Wick of 1 to 3 mm comes down from a guide wheel and must find its way into a travelling clamp. This piece stands on the clamp and leads it in. One per machine, 10 a year.

All heights are from the clamp's top face.

- Socket in that face: 11 mm reamed, 6 mm deep. The way below is 4 mm wide and opens in a cone.
- The clamp travels 100 mm up and down. At the top the wheel's rim is 76.5 mm above the face, and a finger's 25 mm should remain free under it.
- Also at the top, anything higher than 31 mm runs between two sheets, each 8 mm from the wick's axis.
- The drive's side is 9.5 mm from the axis.

The wick enters aslant, from about 12° with the clamp down to 30° with it up, under up to 20 N. It slides through at every stroke and must not fray.

The finger gap leaves 51.5 mm of height, and I use 50.

I turn it from 13 mm hexagon bar in 303 stainless, which stands up to wick sliding through it. The hexagon stays on the lower 24 mm and ends well below the two sheets. Its flats stand out 1 mm beyond the socket, which gives a shoulder to press against. The spigot below is 11.04 mm for a press fit and 5 mm long, so it can't bottom in the socket.

Above the hexagon the tube is 6 mm outside, leaving 5 mm to each sheet. The bore is 4 mm throughout, drilled from both ends. Wick at 30° pulls sideways with 20 x sin 30° = 10 N. At the foot of the slim part that gives 0.26 N m, or 15 N/mm².

Both mouths have a 0.5 mm chamfer, as the wick bends over the upper one. That edge will need a test with soft wick.

CAD program (build123d, mm):

```python
"""Inlet tube. Origin: the shoulder that seats on the feed clamp."""

from build123d import *

LEAD_IN, SMALL_EDGE, FINE_EDGE = 0.5, 0.3, 0.2
WICK_WAY = 4
SOCKET_D = 11
SPIGOT_L = 5
PRESS = 0.04
INLET_D, INLET_L, INLET_HEX, INLET_HEX_L = 6, 50, 13, 24


class Outline(BaseSketchObject):
    """A polygon of corners (u, v) or (u, v, radius)."""

    def __init__(self, corners, mode=Mode.ADD):
        face = Face(Wire.make_polygon([corner[:2] for corner in corners]))
        for u, v, *radius in corners:
            if radius:
                face = face.fillet_2d(radius[0], [face.vertices().sort_by_distance((u, v, 0))[0]])
        super().__init__(face, mode=mode)


def hexagon(flats, z0, z1, mode=Mode.ADD):
    with BuildSketch(Plane.XY.offset(z0)) as section:
        RegularPolygon(flats / 2, 6, major_radius=False)
    extrude(section.sketch, z1 - z0, mode=mode)


def turn(profile, mode=Mode.ADD):
    """Revolves a half section of (radius, z) about Z."""
    with BuildSketch(Plane.XZ) as section:
        Outline(profile)
    revolve(section.sketch, Axis.Z, mode=mode)


def barrel(d, z0, z1, edge=LEAD_IN):
    """The outside of a turned length, chamfered at both ends."""
    return [(d / 2 - edge, z0), (d / 2, z0 + edge), (d / 2, z1 - edge), (d / 2 - edge, z1)]


def passage(d, z1, z0, top=LEAD_IN, bottom=LEAD_IN):
    """The inside of a turned length from the top down, chamfered at both mouths."""
    return [(d / 2 + top, z1), (d / 2, z1 - top), (d / 2, z0 + bottom), (d / 2 + bottom, z0)]


SPIGOT = [*barrel(SOCKET_D + PRESS, -SPIGOT_L, 0, SMALL_EDGE)[:2], ((SOCKET_D + PRESS) / 2, 0)]
INLET_TIP = barrel(INLET_D, 0, INLET_L, FINE_EDGE)[2:]

with BuildPart() as tube:
    hexagon(INLET_HEX, 0, INLET_HEX_L)
    turn([(0, -SPIGOT_L), *SPIGOT, (INLET_D / 2, 0), *INLET_TIP, (0, INLET_L)])
    turn([(0, INLET_L), *passage(WICK_WAY, INLET_L, -SPIGOT_L), (0, -SPIGOT_L)], Mode.SUBTRACT)

result = tube.part
```
